This is the floor of a two-piece spray disc that turns at up to 20,000 rpm. It catches the liquid, up to 2 l/min, and leads it outward to the teeth. Z is up from its underside.

A steel hub, 7.5 mm and knurled, passes through the middle from z = 0.8 to 9, with a 14 mm head above. A 9 mm washer under it must clear your part. Four jets fall at radius 11.2.

The upper piece rests at z = 3. It has 46 teeth from radius 41.8 out to 44.8, and a roof 1.8 mm thick whose underside is at z = 7. Six curved vanes, 1.3 mm thick, run from radius 20 at 0° through 27 at 12° to 33 at 30° and reach 0.4 mm below z = 3. Five 2.2 × 6.5 tapping screws come through the roof at radius 38.5, every 72° from 36°. Round each screw the roof's underside has a coned seat, 0.6 mm deep, that narrows from 5 to 4.3 mm. Your part must centre that piece. Keep within 100 mm diameter.

At 90 mm the rim just passes the teeth and runs at 94 m/s. Acetal is light, so spin alone puts only about 10 MPa at the bore. It is moulded from a central sprue, which fills it evenly so that it runs true. A spot face then removes the sprue and clears the washer, and the hub's seat is reamed to 7.42 mm.

The wall is 2 mm. Inside radius 17 the floor drops 1 mm and makes a pocket under the jets. A boss 12.5 mm across and 9 high grips the hub.

Five posts rise to the roof with coned tips. The screws draw the cones home, which centres the upper piece without play. Slots 0.6 mm deep take the vanes' edges.

Near the rim, V furrows 0.5 mm deep split the liquid and lead it to the teeth. There are 39, because the posts hide seven teeth. The seven gaps are unevenly spread and leave the plate about 0.2 g·mm heavy toward 0°, some three times what balance grade G6.3 allows its 19 g at 20,000 rpm. So the assembled disc must be balanced to G6.3, by shallow drilled spots, before it runs.

The part in build123d (millimetres):

```python
"""Lower disc plate."""

from math import cos, dist, radians, sin, tan
from build123d import *

DRAFT = 1
TAPPING_PILOT = 1.75
DISC_D, DISC_T = 90, 2
POCKET_R, POCKET_RIM_R, POCKET_DEPTH = 14, 17, 1
BOSS_D, BOSS_H, BOSS_ROOT_T = 12.5, 9, 3.6  # round the hub
SPOT_D, SPOT_DEPTH = 10, 0.9  # takes the sprue off and clears the washer
FURROW_R0, FURROW_R1, FURROW_W, FURROW_DEPTH = 35, 41.5, 1.4, 0.5  # one leads to each tooth that no post hides
TEETH = 46
VANES, VANE_H, VANE_T, VANE_SEAT, VANE_PLAY = 6, 4, 1.3, 0.4, 0.2
VANE_ARC = [(20, 0), (27, 12), (33, 30)]  # radius and angle
DISC_SCREWS, DISC_SCREW_R, DISC_SCREW_AT, TAPPING_BOSS_D = 5, 38.5, 36, 5
DOWEL_SEAT, DOWEL_CONE = 0.6, 30  # the screws draw the posts' coned tips into the roof, which centres it
HUB_D = 7.5
HUB_PRESS = 0.08
UP = (Align.CENTER, Align.CENTER, Align.MIN)


def polar(radius, angle):
    return radius * cos(radians(angle)), radius * sin(radians(angle))


def lean(height, angle=DRAFT):
    """What a wall of this height loses to its draft."""
    return height * tan(radians(angle))


DISC_HOLES = [polar(DISC_SCREW_R, DISC_SCREW_AT + 360 / DISC_SCREWS * k) for k in range(DISC_SCREWS)]


def half_section(corners):
    """A sketch to revolve about Z. A corner is (radius, z), or (radius, z, fillet); a negative fillet is a chamfer."""
    with BuildSketch(Plane.XZ, mode=Mode.PRIVATE) as section:
        Polygon(*[corner[:2] for corner in corners], align=None)
        for r, z, size in (corner for corner in corners if len(corner) == 3):
            vertex = section.vertices().sort_by_distance((r, z, 0))[0]
            if size > 0:
                fillet(vertex, size)
            else:
                chamfer(vertex, -size)
    return section.sketch


def vane_sketch(z, width):
    with BuildLine(mode=Mode.PRIVATE) as curve:
        ThreePointArc(*[polar(*point) for point in VANE_ARC])
    with BuildSketch(Plane.XY.offset(z), mode=Mode.PRIVATE) as vanes:
        with PolarLocations(0, VANES):
            SlotArc(curve.edge(), width)
    return vanes.sketch


def make_disc_post():
    r = TAPPING_BOSS_D / 2
    with BuildPart(mode=Mode.PRIVATE) as post:
        revolve(half_section([
            (0, 0), (r + lean(VANE_H, 3 * DRAFT), 0), (r, VANE_H), (r - lean(DOWEL_SEAT, DOWEL_CONE), VANE_H + DOWEL_SEAT),
            (0, VANE_H + DOWEL_SEAT)]), Axis.Z)
    return post.part


top = POCKET_DEPTH + DISC_T
bore, post = (HUB_D - HUB_PRESS) / 2, make_disc_post()
with BuildPart() as plate:
    revolve(half_section([
        (bore, 0), (POCKET_R + 0.3, 0), (POCKET_RIM_R + 0.3, POCKET_DEPTH), (DISC_D / 2 - lean(DISC_T), POCKET_DEPTH, 0.6),
        (DISC_D / 2, top), (POCKET_RIM_R, top), (POCKET_R, DISC_T), (BOSS_D / 2, BOSS_ROOT_T, 1),
        (BOSS_D / 2 - lean(BOSS_H), BOSS_H), (bore, BOSS_H, -0.4)]), Axis.Z)
    extrude(vane_sketch(top, VANE_T + VANE_PLAY), amount=VANE_SEAT + VANE_PLAY, dir=(0, 0, -1), mode=Mode.SUBTRACT)
    open_ways = [angle for angle in (360 / TEETH * k for k in range(TEETH))
                 if all(dist(polar(DISC_SCREW_R, angle), xy) > TAPPING_BOSS_D / 2 + FURROW_W for xy in DISC_HOLES)]
    with BuildSketch(*[Plane.YZ.rotated((0, 0, angle)).offset(FURROW_R0) for angle in open_ways]):
        Polygon((-FURROW_W / 2, top), (0, top - FURROW_DEPTH), (FURROW_W / 2, top), align=None)
    extrude(amount=FURROW_R1 - FURROW_R0, mode=Mode.SUBTRACT)
    with Locations(*[(x, y, top) for x, y in DISC_HOLES]):
        add(post)
        Hole(TAPPING_PILOT / 2)
    Cylinder(SPOT_D / 2, SPOT_DEPTH, align=UP, mode=Mode.SUBTRACT)

result = plate.part
```
